Two AA cells lie in a bay in the back of a toy's remote, and this door closes it. Datum: the middle of the bay, on the shell's outer face.

- The bay's mouth is 55.3 x 30.7 mm. Round it is a recess of 56.8 x 32.2 mm, 1.5 mm deep, with a tongue 7.4 mm wide that runs out to y = 23.5.
- At the opposite edge, two pockets 6.7 mm wide lie under the shell's skin at x = ±12. They reach to y = -18.6, and the skin over them is 1.35 mm thick.
- A screw hole lies at (0, 19.8), with a well 4.8 mm across and 2.5 mm deep.
- The screw has a 4.2 mm countersunk head, a 1.5 mm neck down to 4 mm, then a 2.2 mm thread.
- The cells' sides lie at least 1.7 mm below the outer face.
- The door opens only with a tool and leaves no loose screw. It must hold two 23 g cells in a fall.
- 50,000 a year.

One screw has to hold the whole door, so the far edge hooks in. Two tabs, 6 mm wide and 1.3 mm thick, reach 1.2 mm under the shell's skin. The door goes in tilted and swings shut.

The plate is 1.5 mm ABS, flush with the shell and 0.2 mm smaller than its recess on every side. It stays clear of the cells.

The screw stays with the door because its hole is 1.9 mm. The 2.2 mm thread has to cut its way through once, and then the 1.5 mm neck turns free. A boss 1 mm high round the hole makes the door 2.5 mm thick there. That leaves room for the countersink and still 1.5 mm of free neck. Backed out further, the thread meets the door and should lift it, which is to be tested.

Tabs and boss stand on the inner face, so the mould needs no slide.

The model, in OpenSCAD:

```openscad
// Battery door. Two tabs hook under the back shell, and a captive screw holds the other edge. The shell's outer face lies at z = -17.4, and z points into the remote

$fn = 96;
eps = 0.01;

FINE_DRAFT = 0.6;  // degrees on bosses
SCREW_HEAD = 4.2;
BACK_H = 17.4;
BAY_L = 55;
BAY_W = 30.4;
DOOR_T = 1.5;
DOOR_LEDGE = 0.7;
DOOR_SCREW_Y = 19.8;
DOOR_TABS = [-12, 12];
DOOR_TAB_W = 6;
DOOR_HOLE = 1.9;
DOOR_BOSS = 1;

inside = DOOR_T - BACK_H;
edge = -BAY_W / 2 - DOOR_LEDGE;

function lean(height, degrees) = abs(height) * tan(degrees);

module rounded_rectangle(length, width, radius) {
    offset(r = radius)
        square([length - 2 * radius, width - 2 * radius], center = true);
}

module door_outline() {
    rounded_rectangle(BAY_L + 2 * DOOR_LEDGE, BAY_W + 2 * DOOR_LEDGE, 2);
    hull()
        for (y = [DOOR_SCREW_Y - 6, DOOR_SCREW_Y])
            translate([0, y]) circle(d = 7);
}

module tab() {
    linear_extrude(1.3)
        square([DOOR_TAB_W, 3.6], center = true);
}

module boss() {
    cylinder(h = DOOR_BOSS, r1 = SCREW_HEAD / 2,
             r2 = SCREW_HEAD / 2 - lean(DOOR_BOSS, FINE_DRAFT));
}

// Through hole with a 45 degree seat for the screw head, from the outer face up
module screw_hole() {
    translate([0, 0, -eps]) {
        cylinder(h = (SCREW_HEAD - DOOR_HOLE) / 2 + 2 * eps,
                 r1 = SCREW_HEAD / 2 + eps, r2 = DOOR_HOLE / 2 - eps);
        cylinder(h = DOOR_T + DOOR_BOSS + 2 * eps, d = DOOR_HOLE);
    }
}

difference() {
    union() {
        translate([0, 0, -BACK_H])
            linear_extrude(DOOR_T) door_outline();
        for (x = DOOR_TABS)
            translate([x, edge + 0.4, inside]) tab();
        translate([0, DOOR_SCREW_Y, inside]) boss();
    }
    translate([0, DOOR_SCREW_Y, -BACK_H]) screw_hole();
}
```
